This is the rotating top of a drone's outrunner motor; it joins the magnet ring to the shaft and the propeller. Taking the upper bearing's top face as zero, the shaft has a 13.04 mm seat from 1.5 to 8 mm, with a 16 mm head above it, and the bearing's inner ring is 15.8 mm across. The magnet ring, 89 mm outside and 86 mm inside, ends at −1 mm. Fixed parts below are the bearing post, up to 0 mm within a radius of 16 mm, the windings, up to 2 mm between radii of 27.5 and 37.7 mm, and the stator's teeth, up to −1 mm out to a radius of 40.5 mm; the windings need cooling air. The propeller hub sits at 8 mm on four M3 screws in an 18 mm square. The cap passes on 5 N m and 150 N of lift at up to 4,200 rpm, in spray and dust. Yearly need: 1,800.

Everything here must run true to one axis, so the cap is turned from 6061 aluminium; only vents and screw holes are milled and drilled. The 13 mm bore grips the shaft with 0.04 mm of interference, and lift pulls the cap against the shaft's head. A narrow boss, 15.4 mm across, touches only the bearing's inner ring.

The middle is 6.5 mm thick, which gives the M3 screws their thread. Recesses underneath clear the bearing post by 1.5 mm and the windings by 2.5 mm above and 0.8 mm round their outside, and leave a light web 2.5 to 3.5 mm thick, which thins to 1.6 mm at its outer corner, under the sloping edge. The rim clears the stator's teeth by 1 mm. The magnet ring is bonded into an 89.06 mm seat, 3 mm deep, against a shoulder.

Six vents between radii of 22 and 36 mm let air past the windings. The 8 mm spokes between them pass the torque: 5 N m / 0.022 m / 6 = 38 N each at their inner ends.

The model, in CadQuery:

```python
"""Bell cap. z counts from the motor's foot: the upper bearing's top face, the brief's zero, lies at z = 28."""

import math
import cadquery as cq

BASE_POST_H = 28
STATOR_H = 20
STATOR_Z = 7
RING_D = 89
BELL_D = 91
BELL_TOP = 36
BELL_VENTS = 6
SHAFT_SEAT = 13
PROP_SCREWS = 18


def polar(r, angle, across=0):
    a = math.radians(angle)
    return r * math.cos(a) - across * math.sin(a), r * math.sin(a) + across * math.cos(a)


def turned(outline):
    """A solid of revolution about z, from (radius, z) corners."""
    return cq.Workplane("XZ").polyline(outline).close().revolve(360, (0, 0, 0), (0, 1, 0))


def vent(inner, outer, count, spoke, corner):
    """One of count windows between two radii, with spokes of that width between them."""
    half = 180 / count
    x1, y1 = polar(math.sqrt(inner**2 - (spoke / 2) ** 2), half, -spoke / 2)
    x2, y2 = polar(math.sqrt(outer**2 - (spoke / 2) ** 2), half, -spoke / 2)
    return (
        cq.Workplane("XY", origin=(0, 0, RING_TOP))
        .moveTo(x1, -y1)
        .lineTo(x2, -y2)
        .threePointArc((outer, 0), (x2, y2))
        .lineTo(x1, y1)
        .threePointArc((inner, 0), (x1, -y1))
        .close()
        .extrude(BELL_TOP)
        .edges("|Z")
        .fillet(corner)
    )


BELL_VENT = (22, 36, BELL_VENTS, 8, 3.5)
RING_TOP = STATOR_Z + STATOR_H
BELL_STEPS = ((7.7, 19, BASE_POST_H + 1.5), (19, 38.5, BELL_TOP - 3.5))  # recesses over the post and over the windings: radii and height
BELL_OUTLINE = [(SHAFT_SEAT / 2, BASE_POST_H), (BELL_STEPS[0][0], BASE_POST_H), *((r, z) for *radii, z in BELL_STEPS for r in radii), (BELL_STEPS[1][1], BASE_POST_H),
                (RING_D / 2 - 2, BASE_POST_H), (RING_D / 2 - 2, RING_TOP), (RING_D / 2 + 0.03, RING_TOP), (RING_D / 2 + 0.03, RING_TOP - 3), (BELL_D / 2, RING_TOP - 3),
                (BELL_D / 2, RING_TOP + 3), (37.5, BELL_TOP - 1), (22, BELL_TOP), (SHAFT_SEAT / 2 + 0.4, BELL_TOP), (SHAFT_SEAT / 2, BELL_TOP - 0.4)]

cap = turned(BELL_OUTLINE)

window = vent(*BELL_VENT)
for i in range(BELL_VENTS):
    cap = cap.cut(window.rotate((0, 0, 0), (0, 0, 1), i * 360 / BELL_VENTS))

screws = (
    cq.Workplane("XY", origin=(0, 0, RING_TOP))
    .rarray(PROP_SCREWS, PROP_SCREWS, 2, 2)
    .circle(1.5)
    .extrude(BELL_TOP)
)
cap = cap.cut(screws)

result = cap
```
